The cable chamber in the side of a robot's shoulder is open for fitting and service. This part closes it. The datum is the shoulder axis on the chamber's machined rim; x runs down the cheek, y forwards, and heights outwards.

- The rim's outline is a round of 82 mm radius at the datum and one of 80 mm at x = 125, joined by tangents.
- M4 threads in the rim: (197, 0), (-58, -43), (35, -72), (140, -70). Two more stand on posts inside, level with the rim, at (100, ±32). The front edge has none.
- A soft foam gasket lies between and closes from 2.5 to 1.5 mm.
- Cables and a bracket stand up to 12 mm over the rim in the middle.
- The part may stand out 40 mm at most.
- Coolant mist, chips and knocks; IP65.
- 400 a year.

With no screws along the front edge, the cover itself must press the gasket there. A stiff shell does that better than flat sheet, so it is sand cast in A356 with a 3.4 mm wall, then milled on the rim and screw seats and painted.

It is a shallow dome, 287 × 164 mm and 23 mm high, with 19.6 mm of room inside at its highest part. The sloping flanks stiffen it and let the pattern out of the sand. Below the middle the face falls away at 10°.

Four screws sit low at the rim, in 8 mm counterbores that stop 3.5 mm above it. The other two go through the face and down 12 mm posts cast inside the cover. They pull on the middle, and one of them lies nearer the front than any rim screw.

All holes are 5.5 mm, for screws whose 5 mm shoulders stop the cover 1.5 mm off the rim.

CAD program (CadQuery, mm):

```python
"""Shoulder loom cover. Its own rim is z = 0, which lies 1.5 mm out from the chamber's rim."""

import math
import cadquery as cq

STOCK = 2
COVER_WALL = 3.4
CLEARANCE = 5.5

# two rounds, the second along x
r1, r2, length = 82, 80, 125
screws = [(197, 0), (-58, -43), (35, -72), (140, -70)]
m = 4
profile = [(3, 1.5), (23, 22)]  # height, inset
face_holes = [(100, 32), (100, -32)]
slope = 10  # of the face beyond the face holes, degrees
seat = 3.5  # height of the screw seats

height = profile[-1][0]
face_seat = height - 0.5


def egg(at, r1, r2, length):
    """Two rounds and their tangents."""
    s = (r1 - r2) / length
    c = math.sqrt(1 - s * s)
    a, b = (r1 * s, r1 * c), (length + r2 * s, r2 * c)
    return (
        at.moveTo(*a)
        .threePointArc((-r1, 0), (a[0], -a[1]))
        .lineTo(b[0], -b[1])
        .threePointArc((length + r2, 0), b)
        .close()
    )


def lid_outline(z, inset=0):
    return egg(cq.Workplane("XY", origin=(0, 0, z)), r1 - inset, r2 - inset, length)


def dome(wall, z0):
    """A cover's outside, or with a wall its inside."""
    (knee, tuck), (top, bevel) = profile
    rows = [(z0, wall), (knee - wall / 2, tuck + wall), (top - wall, bevel + wall * 0.4)]
    solid = cq.Solid.makeLoft([lid_outline(z, inset).val() for z, inset in rows], True)
    beyond = (
        cq.Workplane("XY", origin=(face_holes[0][0] + 8, 0, top - wall))
        .transformed(rotate=(0, slope, 0))
        .rect(300, 300)
        .extrude(50)
    )
    return (
        cq.Workplane(obj=solid)
        .edges()
        .filter(lambda e: abs(e.startPoint().z - e.endPoint().z) < 0.01 and e.Center().z > z0 + 0.1)
        .fillet(6 - wall)
        .cut(beyond)
    )


def cover_casting():
    d = 2 * m + 4
    posts = -STOCK - 2
    room = dome(COVER_WALL, -STOCK - 1)
    for x, y in screws:
        out = math.degrees(math.atan2(y, x - min(max(x, 0), length)))
        sections = [
            egg(cq.Workplane("XY", origin=(x, y, z)).transformed(rotate=(0, 0, out)), r, r, 20).val()
            for z, r in ((posts, d / 2 - 0.2), (height, d / 2 + 0.6))
        ]
        room = room.cut(cq.Workplane(obj=cq.Solid.makeLoft(sections)))
    for x, y in face_holes:
        post = cq.Solid.makeCone(d / 2, d / 2 + 1, height - posts, cq.Vector(x, y, posts))
        room = room.cut(cq.Workplane(obj=post))
    return dome(0, -STOCK).cut(room)


rim = lid_outline(0).offset2D(2).extrude(-STOCK - 1)

result = (
    cover_casting()
    .cut(rim)
    .copyWorkplane(cq.Workplane("XY", origin=(0, 0, height)))
    .pushPoints(screws)
    .cboreHole(CLEARANCE, 2 * m, height - seat)
    .copyWorkplane(cq.Workplane("XY", origin=(0, 0, height)))
    .pushPoints(face_holes)
    .cboreHole(CLEARANCE, 2 * m, height - face_seat)
)
```
